- Job: hangs a router's spindle clamp below the block that slides up and down.
- Datum: middle of the clamp's lower edge; x across, y up, in mm.
- Behind: the slide block's flat front, 101.6 wide, from y = 49 to 138. It has M6 threads at (±44, 61.5) and (±44, 125.5), and 5 mm dowels at (±44, 93.5).
- Also behind: the fixed bottom plate of the slide's guides, 101.6 wide. It passes 1.4 from the plate's back, and reaches up to y = 39 when the slide is right down.
- In front: the clamp, 88 wide, from y = 0 to 38.1. It has M6 threads at (±36, 9.05) and (±36, 29.05), and dowels at (±36, 19.05).
- The spindle, 65 across, rises in front of the plate; its axis is 40 from the plate's front.
- Load: 50 N in any direction at the cutter, 66 below the datum, and 4 kg of spindle and attachments.
- 50 a year, among chips.

The plate sets the spindle parallel to the slide, so 6061-T6 is faced on both sides, to 9.5 thick. It measures 101.6 x 138, the slide's width and the full height from clamp to block top.

The only free section is the 10.9 mm between clamp and block. A 50 N push at the cutter bends it with 50 x (66 + 49) = 5.75 N m. The 4 kg hang 40 + 4.75 in front of the plate's middle and add 39.2 x 44.75 = 1.76 N m. Over 101.6 x 9.5² / 6 = 1,528 mm³ the sum of 7.5 N m is 5 MPa.

The clamp's screws come from behind, in counterbores 6.4 deep, because the clamp covers their front. Their heads, 6 high, lie 0.4 under the surface and so pass the guides' bottom plate. The plate and clamp are therefore joined first. Plain 6.6 mm holes then take the screws into the slide from the front. At x = ±44, their heads stand beside the spindle and can be reached.

Four reamed 5.04 holes go right through for the dowels, so the alignment returns after service.

CAD program (build123d, mm):

```python
"""Tool plate."""

from build123d import *

BAR = 9.5
CLEAR = {3: 3.4, 4: 4.5, 5: 5.5, 6: 6.6, 8: 9, 12: 12.5}
COUNTERBORE = {5: (9.5, 5.4), 6: (11, 6.4)}
DOWEL_HOLE = 5.04
CARRIAGE_W = 101.6
SLIDE_H = 89
SLIDE_FRONT = 26.8
TOOL_PLATE_H, TOOL_PLATE_BOLTS = 138, (88, 64, 2, 2)
CLAMP_H = 38.1
CLAMP_BACK = 40
CLAMP_BOLTS = (72, 20, 2, 2)
X, Y, Z = Vector(1, 0, 0), Vector(0, 1, 0), Vector(0, 0, 1)
SIDES = (-1, 1)


def at(x=0, y=0, z=0, up=Z, along=None):
    """A place whose z axis is up and whose x axis is along."""
    return Plane((x, y, z), x_dir=along or (Y if abs(up.X) > 0.9 else X), z_dir=up).location


def grid(dx, dy, nx, ny):
    return [((i - (nx - 1) / 2) * dx, (j - (ny - 1) / 2) * dy) for i in range(nx) for j in range(ny)]


def about(centres, pattern):
    return [(u + x, v + y) for u, v in centres for x, y in pattern]


def level(z, points, up=Z):
    return [at(x, y, z, up) for x, y in points]


def slab(x0, x1, y0, y1, z0, z1, mode=Mode.ADD):
    with Locations(((x0 + x1) / 2, (y0 + y1) / 2, (z0 + z1) / 2)):
        Box(abs(x1 - x0), abs(y1 - y0), abs(z1 - z0), mode=mode)


def drilled(d, places, depth=None):
    with Locations(*places):
        Hole(d / 2, depth)


def counterbored(m, places):
    with Locations(*places):
        CounterBoreHole(CLEAR[m] / 2, COUNTERBORE[m][0] / 2, COUNTERBORE[m][1])


SLIDE_PINS = [at(side * TOOL_PLATE_BOLTS[0] / 2, SLIDE_FRONT, SLIDE_H / 2, Y) for side in SIDES]
CLAMP_PINS = [at(side * CLAMP_BOLTS[0] / 2, -CLAMP_BACK, CLAMP_H / 2, -Y) for side in SIDES]

with BuildPart() as plate:
    slab(-CARRIAGE_W / 2, CARRIAGE_W / 2, 0, TOOL_PLATE_H, 0, BAR)
    drilled(CLEAR[6], level(BAR, about([(0, TOOL_PLATE_H - SLIDE_H / 2)], grid(*TOOL_PLATE_BOLTS))))
    counterbored(6, level(0, about([(0, CLAMP_H / 2)], grid(*CLAMP_BOLTS)), -Z))
    drilled(DOWEL_HOLE, [at(pin.position.X, y) for y, pins in ((CLAMP_H / 2, CLAMP_PINS), (TOOL_PLATE_H - SLIDE_H / 2, SLIDE_PINS)) for pin in pins])

result = plate.part
```
